- Purpose: stop a tendon from tearing out of the leather cap on a glove's fingertip.
- Datum: the finger's knuckle, measured along the finger; sideways from the finger's middle.
- The cap is 1.5 mm leather, and the lining is sewn to its inside. Its inside is about 18.5 mm wide at 72.5 mm and 16 mm wide at 79 mm, where it starts to close as a dome.
- Between leather and finger there is about 2 mm on the palm side.
- The 0.5 mm tendon is laced through four 1.2 mm holes in the leather: at 76.5 mm, 2.2 mm either side, and at 75.5 mm, 6.2 mm either side.
- It pulls back toward the knuckle with 36 N in use, and about 85 N if one finger takes everything.
- It lies against skin, dry.
- Two per glove, 400 a year.

Leather tears from a small loaded hole, so a woven layer behind it should carry the lacing. Webbing 0.5 mm thick does that and leaves most of the 2 mm gap to the finger. It is cut flat with its holes and then heat-set on a finger last, so that it lies in the dome without creases.

Seen from the palm side, the outline is a trapezoid 6.5 mm long. It is 18 mm wide at the rear and narrows to just under 16 mm, which fills the cap almost from side to side and gives the seam as much length as the cap allows. The flat blank is wider, because the webbing arches over the fingertip: about 25 mm at the rear, with the outer holes about 7 mm from the middle instead of 6.2 mm. Its pattern must be unrolled from the solid, not cut to the outline.

The holes match those in the leather. At least 2.4 mm of webbing lies behind each one, on the side toward which the tendon pulls. The corners are rounded by 1 mm so that none presses into the fingertip.

CAD program (FreeCAD, mm):

```python
"""Cap lining. Webbing inside a fingertip's cap, so that the tendon cannot tear out of the leather.
The cap is the end of the finger's strip, the leather on its palm side; the leather on the finger's back laps over the strip's edge."""

import math
import FreeCAD as App
import Part
from FreeCAD import Vector

LEATHER = 1.5
SLEEVE_ROWS = [(29, -14, 14, -12.5, 13, 2.3, -3), (41, -14.5, 14.5, -12.5, 14, 2.3, -2.5), (54, -14, 14, -9.5, 15.5, 2.3, 0), (66, -12.5, 12.5, -4.5, 18, 2.2, 4),
               (76, -11, 11, 1, 20.5, 2.1, 8.5), (85, -9.5, 9.5, 6.5, 22, 2, 13)]
ROOT_ROWS = {"middle": [(-7, -14, 20, -12.5, 14.8, 2.6, -3), (7, -15, 17.5, -12.5, 14.3, 2.5, -3), (19, -14, 13.5, -12.5, 13, 2.3, -3)],
             "index": [(1, -12, 12.5, -10.8, 13.5, 2.1, -3), (19, -14, 14.5, -12.3, 12.7, 2.1, -3)]}
TIP_DOME = 8
SEAM_DROP = 3.5
STRIP_IN = 0.7
LAP_TAPER = (62, 85, 0.35)  # between these places the lap narrows to that share, as it runs round the tip
CLOTH = 0.5
LACE_D, LACE_HOLES = 1.2, [(x, side * y) for x, y in ((76.5, 2.2), (75.5, 6.2)) for side in (-1, 1)]
LINING_FROM, LINING_L, LINING_W, GLUE_LINE = 72.5, 6.5, 18, 0.05


def spline(points, start, end):
    """A smooth edge through the points at even parameters, with the given derivatives at its ends."""
    last = len(points) - 1
    slopes = [start, *(Vector() for _ in range(last - 1)), end]
    for _ in range(40):  # settles on the slopes at which the curvature is continuous
        for k in range(1, last):
            slopes[k] = ((points[k + 1] - points[k - 1]) * 3 - slopes[k - 1] - slopes[k + 1]) * 0.25
    inner = [points[k] * 2 - points[k + 1] + (slopes[k] * 2 + slopes[k + 1]) * (1 / 3) for k in range(1, last)]
    poles = [points[0], points[0] + start * (1 / 3), *inner, points[-1] - end * (1 / 3), points[-1]]
    curve = Part.BSplineCurve()
    curve.buildFromPolesMultsKnots(poles, [4] + [1] * (last - 1) + [4], [float(k) for k in range(last + 1)], False, 3)
    return curve.toShape()


def section(x, y0, y1, z0, z1, n, mid):
    """The outline across X at x: y0 to y1 wide at height mid, z0 to z1 high. n: 2 an ellipse, 4 nearly square."""
    y, half, edges = (y0 + y1) / 2, (y1 - y0) / 2, []
    for way, high in ((1, z1 - mid), (-1, z0 - mid)):
        turns = [k * math.pi / 400 for k in range(401)]
        rise = [math.sin(t) ** (2 / n) if 0 < k < 400 else 0 for k, t in enumerate(turns)]
        fine = [Vector(x, y + half * math.copysign(abs(math.cos(t)) ** (2 / n), math.cos(t)), mid + high * r) for t, r in zip(turns, rise)]
        run = [0]
        for a, b in zip(fine, fine[1:]):
            run.append(run[-1] + (b - a).Length)
        points = [fine[0]]
        for k in range(1, 12):
            s = run[-1] * k / 12
            i = sum(r <= s for r in run) - 1
            points.append(fine[i] + (fine[i + 1] - fine[i]) * ((s - run[i]) / (run[i + 1] - run[i])))
        points.append(fine[-1])
        tangents = [Vector(0, 0, end * way * run[-1] / 12) for end in (1, -1)]
        edges.append(spline(points, *tangents))
    return Part.Wire(edges)


def even(rows, count=24):
    """Rows at even steps, on curves that pass through the given ones and never overshoot them."""
    steps = [math.hypot(b[0] - a[0], max(abs(v - u) for u, v in zip(a[1:5], b[1:5]))) for a, b in zip(rows, rows[1:])]
    rates = [[(v - u) / h for u, v in zip(a, b)] for a, b, h in zip(rows, rows[1:], steps)]
    slopes = [rates[0], *([2 * p * q / (p + q) if p * q > 0 else 0 for p, q in zip(a, b)] for a, b in zip(rates, rates[1:])), rates[-1]]
    out = []
    for i in range(count):
        s, k = i * sum(steps) / (count - 1), 0
        while k < len(steps) - 1 and s > steps[k]:
            s, k = s - steps[k], k + 1
        t, h = s / steps[k], steps[k]
        out.append([(1 + 2 * t) * (1 - t) ** 2 * a + t * (1 - t) ** 2 * h * p + t * t * (3 - 2 * t) * b + t * t * (t - 1) * h * q for a, b, p, q in zip(rows[k], rows[k + 1], slopes[k], slopes[k + 1])])
    return out


def inset(row, before, after, wall):
    """The row that lies one wall inside, measured square to the surface."""
    def reach(r, y, z):  # how far the section reaches toward a corner
        q = r[5] / (r[5] - 1)
        return y * (r[1] + r[2]) / 2 + z * r[6] + (abs(y * (r[2] - r[1]) / 2) ** q + abs(z * (r[4 if z > 0 else 3] - r[6])) ** q) ** (1 / q)

    depth = lambda a, b: wall * math.hypot(1, (b - a) / (after[0] - before[0]))
    sizes = [row[0], *(row[i] + depth(before[i], after[i]) * (1 if i % 2 else -1) for i in range(1, 5))]
    corners = [(y * math.sqrt(0.5), z * math.sqrt(0.5)) for y in (-1, 1) for z in (-1, 1)]
    low, high = 2, 8
    for _ in range(20):  # the fullness at which no corner is thicker than the wall
        n = (low + high) / 2
        thick = any(reach(row, *c) - reach((*sizes, n, row[6]), *c) > depth(reach(before, *c), reach(after, *c)) for c in corners)
        low, high = (n, high) if thick else (low, n)
    return (*sizes, n, row[6])


def laid(rows, wall=0.0, dome=0.0):
    """The rows of a body, or of the room inside its wall. dome: the depth over which its far end closes."""
    if wall:
        rows = even(rows, 12 if dome else 24)
        rows = [inset(row, rows[max(k - 1, 0)], rows[min(k + 1, len(rows) - 1)], wall) for k, row in enumerate(rows)]
        rows = [(rows[0][0] - 0.3, *rows[0][1:]), *rows[1:-1], (rows[-1][0] + (0 if dome else 0.3), *rows[-1][1:])]
    if dome:
        last = rows[-1]
        rows = [row for row in rows if row[0] < last[0] - dome - 0.5]
        before = rows[-1]
        for f in (1, 0.97, 0.9, 0.8, 0.65, 0.5, 0.3, 0.12):
            x = last[0] - dome + (dome - wall) * math.sqrt(1 - f * f)
            _, y0, y1, z0, z1, n, mid = (u + (v - u) * (x - before[0]) / (last[0] - before[0]) for u, v in zip(before, last))
            y = (y0 + y1) / 2
            rows.append((x, y + (y0 - y) * f, y + (y1 - y) * f, mid + (z0 - mid) * f, mid + (z1 - mid) * f, n, mid))
    return even(rows, 32 if dome else 24)


def body(rows, wall=0.0, dome=0.0):
    """A smooth solid along X through the rows. With wall: the room inside, which reaches past open ends."""
    return Part.makeLoft([section(*r) for r in laid(rows, wall, dome)], True, False, False, 8)


def lap_share(x):
    start, end, least = LAP_TAPER
    f = min(max((x - start) / (end - start), 0), 1)
    return 1 - (1 - least) * f * f * (3 - 2 * f)


def seam(x):
    """The height at x of the edge of a finger's strip."""
    rows = even(ROOT_ROWS["middle"] + SLEEVE_ROWS, 60)
    k = min(max(sum(r[0] <= x for r in rows), 1), len(rows) - 1)
    a, b = rows[k - 1], rows[k]
    return a[6] + (b[6] - a[6]) * (x - a[0]) / (b[0] - a[0]) - SEAM_DROP * lap_share(x)


def sleeve_rows(finger, side):
    """The rows of a finger's strip (1) or back (-1), and the depth of its tip's dome. The back is one thickness wider and longer, and widest at the strip's edge."""
    over, drop = (LEATHER + GLUE_LINE, SEAM_DROP - 0.5) if side < 0 else (0, 0)
    *rows, tip = [(x, y0 + STRIP_IN - over, y1 - STRIP_IN + over, z0, z1, n, mid - drop * lap_share(x)) for x, y0, y1, z0, z1, n, mid in ROOT_ROWS[finger] + SLEEVE_ROWS]
    return [*rows, (tip[0] + over, *tip[1:])], TIP_DOME + over


def lace_holes():
    return [Part.makeCylinder(LACE_D / 2, 30, Vector(x, y, SLEEVE_ROWS[-1][6])) for x, y in LACE_HOLES]


def lining_outline(z):
    """The lining's outline, as a block that stands on height z."""
    wide = LINING_W / 2
    narrow = wide - LINING_L / math.tan(math.radians(80))
    end = LINING_FROM + LINING_L
    corners = [Vector(LINING_FROM, -wide, z), Vector(end, -narrow, z), Vector(end, narrow, z), Vector(LINING_FROM, wide, z)]
    block = Part.Face(Part.makePolygon(corners + corners[:1])).extrude(Vector(0, 0, 15))
    return block.makeFillet(1, [e for e in block.Edges if e.BoundBox.ZLength > 1])


rows, _ = sleeve_rows("middle", 1)
lining = body(rows, LEATHER + GLUE_LINE, TIP_DOME)
lining = lining.common(lining_outline(seam(LINING_FROM + LINING_L) + SEAM_DROP / 2 + 0.5))
for hole in lace_holes():
    lining = lining.cut(hole)
lining = lining.cut(body(rows, LEATHER + GLUE_LINE + CLOTH, TIP_DOME))

result = lining.removeSplitter()
Part.show(result)
```
